Each end of a slide's drive belt (HTD 3M, 15 mm wide, teeth down) needs a lower jaw that carries up to 366 N and slides 3 mm under the carriage to set the tension; 4,000 are used a year. Depths count from the roof of the carriage's tunnel, which is 33 mm wide, and lengths from the line of two M4 locking screws that come down 13 mm either side of the middle and reach 4 mm below the roof: the belt's tooth roots lie 9.9 mm deep, and the rail's trough below is 22 mm wide from 9 mm down to its floor at 15 mm, flaring to 27 mm at 5 mm. The upper jaw, 16 mm wide, presses on the belt's back and seats 3 mm deep on two ears, 10 mm long and 30 mm across, centred 9 mm inboard, each with an M3 screw 10.5 mm from the middle.

The part has to hang from a wide roof into a narrow trough, so its section is a hat. That extrudes in 6061-T6 and is sliced to 31 mm. Bed, grooves and ear seats are then milled in one set-up, which keeps the belt's squeeze accurate.

Ten grooves at 3 mm pitch share the load, 366 / 10 = 37 N a tooth. The cradle is 16.4 mm wide inside for the 15 mm belt and 20.6 mm outside, 0.7 mm clear of the trough a side. It ends 13.5 mm deep, 1.5 mm above the trough's floor.

The wings are 32.4 mm across and slide under the 33 mm roof. They are 4.2 mm thick, so the M4 screws engage one diameter.

Above the trough's lips the walls widen to 26.6 mm, following the flare, to give the M3 screws metal. Their holes, 4.8 mm deep, leave 0.9 mm under the middle and break out through the sloping flank on the outer side, which is a weak spot.

The part in CadQuery (millimetres):

```python
"""Belt clamp. The lower jaw: a toothed cradle for the belt's end, with wings that slide under the tunnel's roof and are locked to it."""

import math
import cadquery as cq

PITCH = {3: 0.5, 4: 0.7, 5: 0.8, 6: 1.0}
MOUTH = 0.3  # chamfer at tapped holes
DIE_RADIUS = 0.4  # least corner of an extrusion
BELT_PITCH = 3
CORD_LIFT = 0.38
TEETH = 24
LEAD = TEETH * BELT_PITCH
PULLEY_R = LEAD / math.tau - CORD_LIFT
GROOVE_DEEP = 1.25
AXIS_Z = 29
CAR_TOP = 57.5
ROOF = 7.5
CLAMP_Y = 13
CLAMP_FROM, CLAMP_TO, CLAMP_W, WING_T = -23, 8, 32.4, 4.2
CRADLE_W, CRADLE_IN, CRADLE_H, CRADLE_FLARE = 20.6, 16.4, 13.5, 2
CHEEK_W, CHEEK_DEEP = 26.6, 9  # the cradle's walls widen with the trough, and take the jaw screws
CLAMP_TEETH, CLAMP_GROOVE, CLAMP_GROOVE_L = 10, 2, 16.1
ROOF_Z = CAR_TOP - ROOF
LAND_DEEP = ROOF_Z - AXIS_Z - PULLEY_R
EAR_X = -9
EAR_L = 10
EAR_DEEP = 3
EAR_PLAY = 0.4
JAW_Y, JAW_THREAD, JAW_DRILLED = 10.5, 4, 4.8
SIDES = (-1, 1)
JAW_SCREWS = [(EAR_X, s * JAW_Y) for s in SIDES]


def both_sides(half):
    """An outline that is symmetric about its upright axis, from its right half."""
    return half + [(-u, v) for u, v in reversed(half)]


def tapped_holes(body, plane, points, size, thread, drilled):
    body = body.copyWorkplane(plane).pushPoints(points).cskHole(size, size + 2 * MOUTH, 90, thread)
    return body.copyWorkplane(plane).pushPoints(points).hole(size - PITCH[size], drilled)


section = both_sides([(CRADLE_W / 2, -CRADLE_H), (CRADLE_W / 2, -CHEEK_DEEP), (CHEEK_W / 2, -WING_T), (CLAMP_W / 2, -WING_T),
                      (CLAMP_W / 2, 0), (CRADLE_IN / 2 + CRADLE_FLARE, 0), (CRADLE_IN / 2, -EAR_DEEP),
                      (CRADLE_IN / 2, -LAND_DEEP)])
clamp = (
    cq.Workplane("YZ")
    .workplane(offset=CLAMP_FROM)
    .polyline(section)
    .close()
    .extrude(CLAMP_TO - CLAMP_FROM)
    .edges("|X")
    .fillet(DIE_RADIUS)
)

grooves = (
    cq.Workplane("XY", origin=((CLAMP_FROM + CLAMP_TO) / 2, 0, -LAND_DEEP - GROOVE_DEEP))
    .rarray(BELT_PITCH, 1, CLAMP_TEETH, 1)
    .slot2D(CLAMP_GROOVE_L, CLAMP_GROOVE, 90)
    .extrude(LAND_DEEP)
)
ears = cq.Workplane("XY", origin=(EAR_X, 0, 0)).rect(EAR_L + EAR_PLAY, CLAMP_W).extrude(-EAR_DEEP)
clamp = clamp.cut(grooves).cut(ears)

clamp = tapped_holes(clamp, cq.Workplane("XY", origin=(0, 0, -EAR_DEEP)), JAW_SCREWS, 3, JAW_THREAD, JAW_DRILLED)
clamp = (
    clamp.copyWorkplane(cq.Workplane("XY"))
    .pushPoints([(0, s * CLAMP_Y) for s in SIDES])
    .cskHole(4, 4 + 2 * MOUTH, 90, CHEEK_DEEP)
)

result = clamp
```
